- A cross bar under a machine's deck that carries the front ends of two guide shafts and a ball screw. 30 a year.
- Datum: the screw's axis at the bar's front face; x across, y to the rear, z up.
- Deck underside at z 32: M6 clearance holes at x ±45 and ±100, and 5 mm dowels reaching 10 mm down at x ±86, all at y 9.5. The dowels' distance may scatter by 1 mm.
- Shafts: 16 mm, at x ±70, z 10. They end at y 7, are screwed fast at the rear, and need 0.5 mm to grow.
- Screw bearing cap: 28 mm spigot, three M4 screws on a 38 mm circle.
- Limit switch: M8 x 1, at x −70, z −15. Its lead is tied to a mount with an M3 screw on the bar's left end, at y 6, z −4.
- Cable tray: level with z −30, one M4 screw at x −36, y 9.5.
- Loads: 200 N down from the shafts; 360 N forward when the carriage hits its rubber stops, 36 mm rings glued to the bar's rear face round the shafts.

Shafts and screw must lie parallel, so one bar holds all three, milled from 6061-T6 with its bores made in one clamping.

It is 220 x 62 x 19 mm. The height spans from deck to cable tray. The thickness gives shaft seats 12.5 mm deep: the shafts enter 12 mm and keep 0.5 mm to grow. A 6.6 mm hole behind each seat lets air out.

One dowel enters a reamed hole. The other enters a slot 7 mm long that points at it, which takes ±1 mm of scatter yet keeps the bar from turning.

Four M6 threads, 14 mm deep, hang it from the deck. The end-stop blow acts 22 mm below the deck: 360 × 22 / 9.5 = 830 N, about 210 N a screw.

The cap's 28 mm bore goes right through, with three M4 threads round it. The M8 x 1 switch thread, an M4 for the tray and an M3 for the tie mount complete it.

The part in FreeCAD (millimetres):

```python
"""Front support."""

import math
import FreeCAD as App
import Part
from FreeCAD import Vector

DECK_T = 10
DECK_Z = 96
UNDER_Z = DECK_Z - DECK_T
TRAY_X = -36
CAP_SPIGOT = 28
CAP_CIRCLE = 38
SHAFT_D = 16
SHAFT_WALL = 7
SHAFT_FLOAT = 0.5  # a shaft is screwed fast at the rear and has this much room in its seat here
SENSOR_THREAD = (8, 1)
SUPPORT_W = 220
SUPPORT_T = 19
SUPPORT_DROP = 30
SUPPORT_BOLTS, SUPPORT_DOWELS = (-100, -45, 45, 100), (-86, 86)
FEED_SCREW_Z = 54
FEED_SHAFT_X = 70
FEED_SHAFT_Z = 64
FEED_SENSOR_Z = 39
PITCH = {3: 0.5, 4: 0.7, 5: 0.8, 6: 1, 8: 1.25}
CLEAR = {3: 3.4, 4: 4.5, 5: 5.5, 6: 6.6, 8: 9}
LEAD_IN = 0.5
DOWEL = 5
DOWEL_SEAT, DOWEL_SLOT = 12, (7, DOWEL + 0.02)  # of each pair at the deck, one dowel enters a reamed hole and the other a slot that points at it
X, Y, Z = Vector(1, 0, 0), Vector(0, 1, 0), Vector(0, 0, 1)

MOUNTS = {  # the tie mounts: screw, way out of the face
    "front limit": (Vector(-SUPPORT_W / 2, 6, -4), -X)}


def circle(d, count, start):
    return [(d / 2 * math.cos(a), d / 2 * math.sin(a)) for a in (math.radians(start + k * 360 / count) for k in range(count))]


def drill(part, places, way, d, deep):
    for p in places:
        part = part.cut(Part.makeCylinder(d / 2, deep, p, way))
    return part


def lead_in(part, places, way, d, size=LEAD_IN):
    for p in places:
        part = part.cut(Part.makeCone(d / 2 + size, d / 2, size, p, way))
    return part


def seat(part, places, way, d, deep):
    part = drill(part, places, way, d, deep)
    return lead_in(part, places, way, d)


def tap(part, places, way, m, deep):
    """Blind threads, with the core hole two pitches deeper."""
    part = drill(part, places, way, m, deep)
    return drill(part, places, way, m - PITCH[m], deep + 2 * PITCH[m])


def tap_through(part, places, way, m, thick):
    return drill(part, places, way, m, thick)


def dowel_pair(part, hole, slot, deep):
    """A reamed hole and a slot in line with it, both downward: the dowels go in however their distance scatters."""
    part = drill(part, [hole], -Z, DOWEL, deep)
    length, width = DOWEL_SLOT
    r = width / 2
    a = length / 2 - r
    plan = Part.Wire([
        Part.LineSegment(slot + Vector(-a, -r, 0), slot + Vector(a, -r, 0)).toShape(),
        Part.Arc(slot + Vector(a, -r, 0), slot + Vector(a + r, 0, 0), slot + Vector(a, r, 0)).toShape(),
        Part.LineSegment(slot + Vector(a, r, 0), slot + Vector(-a, r, 0)).toShape(),
        Part.Arc(slot + Vector(-a, r, 0), slot + Vector(-a - r, 0, 0), slot + Vector(-a, -r, 0)).toShape()])
    return part.cut(Part.Face(plan).extrude(Vector(0, 0, -deep)))


def mount_holes(part):
    for at, out in MOUNTS.values():
        part = tap(part, [at], -out, 3, 6)
    return part


def cap_seat(part, at, way, thick):
    part = seat(part, [at], way, CAP_SPIGOT, thick)
    return tap_through(part, [at + Vector(u, 0, v) for u, v in circle(CAP_CIRCLE, 3, 0)], way, 4, thick)


def shaft_seats(part, places, way, thick):
    part = drill(part, places, way, CLEAR[6], thick)  # lets the air out
    return seat(part, [p + way * thick for p in places], -way, SHAFT_D, thick - SHAFT_WALL + SHAFT_FLOAT)


def support_bar():
    """A cross bar under the deck, from its outer face along Y, with the screw's axis at the origin."""
    top = UNDER_Z - FEED_SCREW_Z
    middle = SUPPORT_T / 2
    part = Part.makeBox(SUPPORT_W, SUPPORT_T, SUPPORT_DROP + top, Vector(-SUPPORT_W / 2, 0, -SUPPORT_DROP))
    part = tap(part, [Vector(x, middle, top) for x in SUPPORT_BOLTS], -Z, 6, 14)
    part = dowel_pair(part, *[Vector(x, middle, top) for x in SUPPORT_DOWELS], DOWEL_SEAT)
    part = shaft_seats(part, [Vector(k * FEED_SHAFT_X, 0, FEED_SHAFT_Z - FEED_SCREW_Z) for k in (-1, 1)], Y, SUPPORT_T)
    part = tap(part, [Vector(TRAY_X, middle, -SUPPORT_DROP)], Z, 4, 9)
    return tap_through(part, [Vector(-FEED_SHAFT_X, 0, FEED_SENSOR_Z - FEED_SCREW_Z)], Y, SENSOR_THREAD[0], SUPPORT_T)


support = support_bar()
support = cap_seat(support, Vector(0, 0, 0), Y, SUPPORT_T)
support = mount_holes(support)

result = support
Part.show(result)
```
